We need the rear disc of a centrifugal fan wheel, 4,000 a year. It holds five welded aluminium blades and bolts to the motor's rotor.

Datum is the rotor flange's front face, which is 234 mm in diameter. A spigot of 177.93 mm stands 2.5 mm forward of it and must centre the wheel. Six M6 threads lie on a 105 mm radius, the first at 15°.

The blade roots lie between 125 and 190 mm radius. Over most of that length the disc's front face should be 13 mm forward of the datum; the blades will be cut to its form. Beyond them the air should be led on outward. Fixed parts stand at 278 mm radius, and 40 mm behind the datum.

The wheel turns at 2,750 rpm in damp air, with 11 N m of torque and 90 N of thrust toward the inlet. Keep it light.

The disc must weld to aluminium blades and run true on the spigot. I choose 3 mm sheet of 5083, which doesn't rely on heat treatment for its strength and so suits welding. At 455 mm diameter the rim moves at 65.5 m/s; even as a free ring it would see only 2,660 × 65.5² = 11 MPa, before the blades' pull is added.

The middle lies flat on the flange. Between 125 and 141 mm radius the disc steps 10 mm forward to the blades' level. Past the blades it curves back and outward, and guides the air on to the rim. Both steps also stiffen the thin sheet.

A round blank is dished in a press tool, trimmed and pierced with six 6.6 mm holes. The 178 mm bore is cut after the blades are welded, so weld distortion doesn't put the wheel off centre. A chamfer at its rear leads it onto the spigot.

The part in CadQuery (millimetres):

```python
"""Back plate. Z runs rearward along the axis; the datum, the rotor flange's front face, is at z = 285."""

import math

import cadquery as cq

PLATE = 500
CLEAR = {3: 3.4, 4: 4.5, 5: 5.5, 6: 6.6, 8: 9}  # ISO 273 clearance holes
BACK_T = 3
BACK_D = 455
WHEEL_BORE = 178
CHAMFER = 0.5
BACK_Z, SEAT_Z, WHEEL_SCREW_R, WHEEL_SCREW_ANGLE = 272, 282, 105, 15
BACK = [(WHEEL_BORE / 2, SEAT_Z), (125, SEAT_Z), (141, BACK_Z), (208, BACK_Z), (232, 284)], [12, 12, 45]


def slope(a, b):
    return math.atan2(b[1] - a[1], b[0] - a[0])


def dished(profile, t):
    """A round piece of sheet; the profile is one of its faces."""
    (start, *bends, end), radii = profile
    fall, rise = slope(bends[0], bends[1]), slope(bends[2], end)

    # Each bend joins a level stretch to a sloping one
    upper = [(x - t * math.tan(a / 2), z + t) for (x, z), a in zip(bends, (fall, fall, rise))]
    rim = BACK_D / 2
    rim_z = bends[2][1] + (rim - bends[2][0]) * math.tan(rise)
    r, back = start[0], start[1] + t

    section = cq.Sketch().polygon(
        [
            start,
            *bends,
            (rim, rim_z),
            (rim, rim_z + t / math.cos(rise)),
            *reversed(upper),
            (r + CHAMFER, back),
            (r, back - CHAMFER),
            start,
        ]
    )
    upper_radii = [radii[0] + t, radii[1] - t, radii[2] - t]
    for (x, z), radius in zip(bends + upper, radii + upper_radii):
        corner = cq.selectors.NearestToPointSelector((x, z, 0))
        section = section.reset().vertices(corner).fillet(radius)

    return cq.Workplane("XZ").placeSketch(section.reset()).revolve(360, (0, 0, 0), (0, 1, 0))


wheel_screws = (
    cq.Workplane("XY")
    .polarArray(WHEEL_SCREW_R, WHEEL_SCREW_ANGLE, 360, 6)
    .circle(CLEAR[6] / 2)
    .extrude(PLATE)
)

result = dished(BACK, BACK_T).cut(wheel_screws)
```
